Rain must not run past the stop button of an outdoor robot onto the circuit board beneath it. The button is 44 x 70 mm with 12 mm corners and moves down 2 mm when pressed. A collar of the housing surrounds it; heights are taken from the collar's lower edge. The collar's outer face stands 2.6 mm outside the button's outline. The button is hollow, with the inner face of its skirt 2.2 mm inside the outline, and ends in a flange at −2 that reaches 1.6 mm beyond the outline. The board lies at −11.4. The seal may add little to the force of a hand's push, in frost as in summer sun. One is needed per robot, 20,000 a year.

A sliding seal would rub and could hold the button down, so the gap is bridged by a skin that bends instead. The boot is a ring with a channel section: the outer wall is bonded round the collar, the inner one inside the button's skirt, and a thin floor joins them below the flange.

The floor is 1 mm thick and the walls 1.2 to 1.3 mm, soft enough to follow a 2 mm stroke. The floor's upper face is at −5. The pressed flange comes down to −4, so it never lands on the rubber. The underside, at −6, stays more than 5 mm above the board at rest.

Both walls rise to +3. That gives 3 mm of bond on the collar and 5 mm in the button. EPDM stays flexible in frost and stands weather. The channel opens upward and its walls have a slight draft, so it is pressed in a simple mould parted at the walls' edges. At the drain spout the parting steps down to the spout's axis, and a loose pin forms the bore.

Without an outlet, rain that passes the button stands in the channel, and in frost up to 3 mm of ice under the flange can block the 2 mm stroke, so that a push doesn't stop the robot. A drain spout of 4 mm bore with a 1.2 mm wall therefore leaves the channel at its floor, toward the robot's front. It springs from the outer wall, which the collar holds; in the floor it would tilt at each push and need a hole in the board. It is 20 mm long, falls by 10°, stays 3 mm above the board and ends outside the housing's front wall, which stands 12 mm ahead of the boot. The housing's designer is asked for a 6 mm hole in that wall, along the spout's axis and 5.6 mm below the collar's lower edge. The spout, 6.4 mm outside, is squeezed and bonded in it.

Water up to 1 mm deep leaves the stroke free, since the pressed flange stops 1 mm above the floor. The channel is 49 mm long from front to back, so on a slope of more than 1 in 50 deeper water can stay at its low side. In frost the robot must therefore be parked level to within 1 in 50.

CAD program (FreeCAD, mm):

```python
"""Stop boot. A soft channel ring that keeps rain off the board: one wall is bonded round the housing's collar, the other into the button. The collar's lower edge lies at Z = 239"""

import math
import FreeCAD as App
import Part
from FreeCAD import Vector

STOP_W = 70
STOP_L = 44
STOP_SEAT_Z = 239
SPOUT_BORE, SPOUT_WALL, SPOUT_L, SPOUT_FALL = 4, 1.2, 20, 10   # the drain; its fall is in degrees


def outline(length, width, radius, z=0, inset=0):
    """The wire round an oblong at height z, moved inward by inset."""
    arcs = []
    for k, (sx, sy) in enumerate(((1, -1), (1, 1), (-1, 1), (-1, -1))):
        centre = Vector(sx * (length / 2 - radius), sy * (width / 2 - radius), z)
        angles = [math.radians(90 * k + a) for a in (-90, -45, 0)]
        arcs.append([centre + Vector(math.cos(a), math.sin(a), 0) * (radius - inset) for a in angles])
    edges = []
    for k, arc in enumerate(arcs):
        edges.append(Part.Arc(*arc).toShape())
        edges.append(Part.LineSegment(arc[2], arcs[(k + 1) % len(arcs)][0]).toShape())
    return Part.Wire(edges)


def tier(plan, *levels):
    """A solid through one outline at several (z, inset)."""
    return Part.makeLoft([outline(*plan, z, inset) for z, inset in levels], True, True)


plan, low, high = (STOP_L, STOP_W, 12), STOP_SEAT_Z - 6, STOP_SEAT_Z + 3
fall = math.radians(SPOUT_FALL)
spout = Vector(-STOP_L / 2 - 3.15, 0, low + 2.8)   # starts in the middle of the outer wall and runs to the front
spout_dir = Vector(-math.cos(fall), 0, -math.sin(fall))

boot = tier(plan, (low, -3.75), (high, -3.9))
boot = boot.fuse(Part.makeCylinder(SPOUT_BORE / 2 + SPOUT_WALL, SPOUT_L, spout, spout_dir)).removeSplitter()

opening = tier(plan, (low, 3.2), (high, 3.35))
channel = tier(plan, (low + 1, -2.55), (high, -2.7)).cut(tier(plan, (low + 1, 1.9), (high, 2.05)))
bore = Part.makeCylinder(SPOUT_BORE / 2, SPOUT_L + 3, spout - spout_dir * 1.5, spout_dir)
boot = boot.cut(opening).cut(channel).cut(bore).removeSplitter()

result = boot
Part.show(result)
```
